- Guides a lens tube for focusing, below the moving head plate of a laser cutter.
- Datum: the plate's underside, on the lens axis; z up.
- Plate: 12 mm thick, with an M27 x 1 thread right through. A mirror block stands on top, so nothing may rise above z 12.
- A locking ring 4 mm high runs on the same thread, just under the plate. It fixes the sleeve once its clamp screw faces forward.
- Lens tube: 21.94 mm in diameter, with its top at z −4 when raised. It slides down 35 mm from there. When raised, its 28 mm shoulder meets the sleeve's lower end at z −72.
- An M5 thumb screw at z −62 clamps the tube: its tip presses on the floor of a slot 1.5 mm deep, which doesn't break through.
- The gantry beam passes 27 mm behind the axis.
- 150 a year.

The lens must stay on the beam's axis at every height, so thread and bore have to be concentric. I turn the sleeve from 6061 bar, and ream the bore and cut the thread in one chucking.

The bore is 22 mm, which gives the tube 0.06 mm of play; the thumb screw takes it up to one side. At the lowest focus 33 mm of tube is still guided, one and a half diameters.

The outside is 32 mm, so the wall is 5 mm and an M5 screw finds six threads in it. The spigot rises to z 11, 1 mm short of the mirror block. Its thread carries on 4 mm below the plate, for the locking ring, and ends in a 2 mm relief above the shoulder. The wall is thinnest there, at 1.7 mm, which is ample for a light lens tube but not for a heavy knock. It is anodised black, with the fits masked.

The part in CadQuery (millimetres):

```python
"""Sleeve."""

import cadquery as cq

THREAD_LEAD = 0.7
RELIEF = (2, 0.8)
LEAD = 0.5
SLEEVE_D, SLEEVE_L, SLEEVE_BORE, SLEEVE_THREAD, SLEEVE_SPIGOT, THUMB_UP = 32, 72, 22, 27, 11, 10
LOCK_RING_H = 4
SLEEVE_SHOULDER = -LOCK_RING_H - RELIEF[0]


def spigot(d, z0, z1):
    """A fine thread above a shoulder: relief, crest and lead-in."""
    (wide, deep), r = RELIEF, d / 2
    return [(r - deep, z0), (r - deep, z0 + wide), (r, z0 + wide), (r, z1 - THREAD_LEAD), (r - THREAD_LEAD, z1)]


r, bore = SLEEVE_D / 2, SLEEVE_BORE / 2
sleeve = (
    cq.Workplane("XZ")
    .polyline([
        (bore, -SLEEVE_L),
        (r - 2 * LEAD, -SLEEVE_L),
        (r, 2 * LEAD - SLEEVE_L),
        (r, SLEEVE_SHOULDER),
        *spigot(SLEEVE_THREAD, SLEEVE_SHOULDER, SLEEVE_SPIGOT),
        (bore, SLEEVE_SPIGOT),
    ])
    .close()
    .revolve(360, (0, 0, 0), (0, 1, 0))
)
thumb_hole = cq.Workplane("XZ", origin=(0, -r, THUMB_UP - SLEEVE_L)).circle(5 / 2).extrude(-r)

result = sleeve.cut(thumb_hole)
```
